- Closes the front of a robot arm; a ram slides through it, and it stops the ram at both ends of travel.
- Datum: the middle of the beam's underside at its front end. x right, z up.
- Beam: 73.4 mm wide, side walls 3.2 mm thick to z 40; M4 threads at x ±29, z 5.5.
- Ram: x ±24, z 19 to 43; a lip under it reaches x -12, z 18.
- Idler: x ±7.5, z 11 to 23, reaching 1.5 mm ahead of the beam. Its base is drawn forward by an M3 screw at x 6, z 6, with 120 N.
- Buffers: 8 mm across and high, on 3.5 mm M3 studs, first touched 2 mm past travel. Ram out: shoulders at x ±29, z 24, stop 10 mm behind the beam's end. Ram in: 4 mm deep pockets at x ±31, z 36, in a plate 10 mm ahead of it.
- Impact 0.8 J over about 2 mm.
- Cover inside: 73.6 mm wide, 47.8 mm high, corner radius 5.8 mm.
- 250 a year.

The inward stop sets the thickness: 10 mm of gap plus a 4 mm pocket, less an 8 mm buffer and 2 mm of overrun, leaves 4 mm. That also holds the whole 3.5 mm stud.

A flat laser-cut plate of 5052-H32 does the job, with threads and countersinks added afterwards and a black anodised finish.

The window is stepped. Its upper part clears the ram by 0.6 mm all round. Its lower part, 25.2 mm wide, clears the ram's lip by the same 0.6 mm and gives the idler room.

An outward impact averages 0.8 J / 2 mm = 400 N, and I allow twice that. At the screws, 18.5 mm below the buffers, the countersinks leave 49 mm of width: 800 x 18.5 / (49 x 4² / 6) = 113 MPa, which 5052-H32 carries. Inward impacts press the plate against the beam's walls.

Fixing and draw screws are countersunk, so their heads stay out of the approaching plate's way.

The model, in OpenSCAD:

```openscad
// Y front plate. The ram runs through its window; it carries the Y buffers and the idler's draw screw.

$fn = 96;
eps = 0.01;

SHEET = 1.2;                                  // every cover and bracket
PLAY = 0.1;                                   // between a cover and what it is screwed to
CLEAR = [[3, 3.4], [4, 4.5], [5, 5.5]];
MGN9_BLOCK_H = 10;
ARM_HALF = 38;
ARM_TOP = 49;
ARM_R = 7;
BEAM_HALF = ARM_HALF - SHEET - PLAY;
BEAM_FLOOR = 9;
FRONT_PLATE_T = 4;
FRONT_PLATE_SCREWS = [[-29, 5.5], [29, 5.5]];
Y_DRAW = [6, 6];
RAM_Z = BEAM_FLOOR + MGN9_BLOCK_H;
RAM_HALF = 24;
RAM_H = 24;
RAM_GAP = 0.6;
Y_IDLER_WINDOW = [12.6, 10.5];
Y_BUFFERS_OUT = [[-29, 24], [29, 24]];
Y_BUFFERS_IN = [[-31, 36], [31, 36]];

// The plate is drawn flat, in (x, z), with its front face up.

module plate_outline() {
    top = ARM_TOP - SHEET - 0.3;
    r = ARM_R - SHEET;
    hull() {
        translate([-BEAM_HALF, 0]) square([2 * BEAM_HALF, top - r]);
        for (side = [-1, 1])
            translate([side * (BEAM_HALF - r), top - r]) circle(r);
    }
}

module window() {
    half = [
        Y_IDLER_WINDOW,
        [Y_IDLER_WINDOW[0], RAM_Z - RAM_GAP],
        [RAM_HALF + RAM_GAP, RAM_Z - RAM_GAP],
        [RAM_HALF + RAM_GAP, RAM_Z + RAM_H + RAM_GAP]
    ];
    polygon([
        each half,
        for (i = [len(half) - 1 : -1 : 0]) [-half[i][0], half[i][1]]
    ]);
}

// Holes through the plate.
module holes(d, points) {
    for (p = points)
        translate([p[0], p[1], -eps])
            cylinder(d = d, h = FRONT_PLATE_T + 2 * eps);
}

// For ISO 10642 heads.
module countersunk(size, points) {
    depth = 1.12 * size - 1;
    holes(lookup(size, CLEAR), points);
    for (p = points)
        translate([p[0], p[1], FRONT_PLATE_T - depth])
            cylinder(r1 = 1, r2 = 1.12 * size + eps, h = depth + eps);
}

rotate([90, 0, 0])
difference() {
    linear_extrude(FRONT_PLATE_T) plate_outline();
    translate([0, 0, -eps]) linear_extrude(FRONT_PLATE_T + 2 * eps) window();
    countersunk(4, FRONT_PLATE_SCREWS);
    countersunk(3, [Y_DRAW]);
    holes(3, concat(Y_BUFFERS_OUT, Y_BUFFERS_IN));
}
```
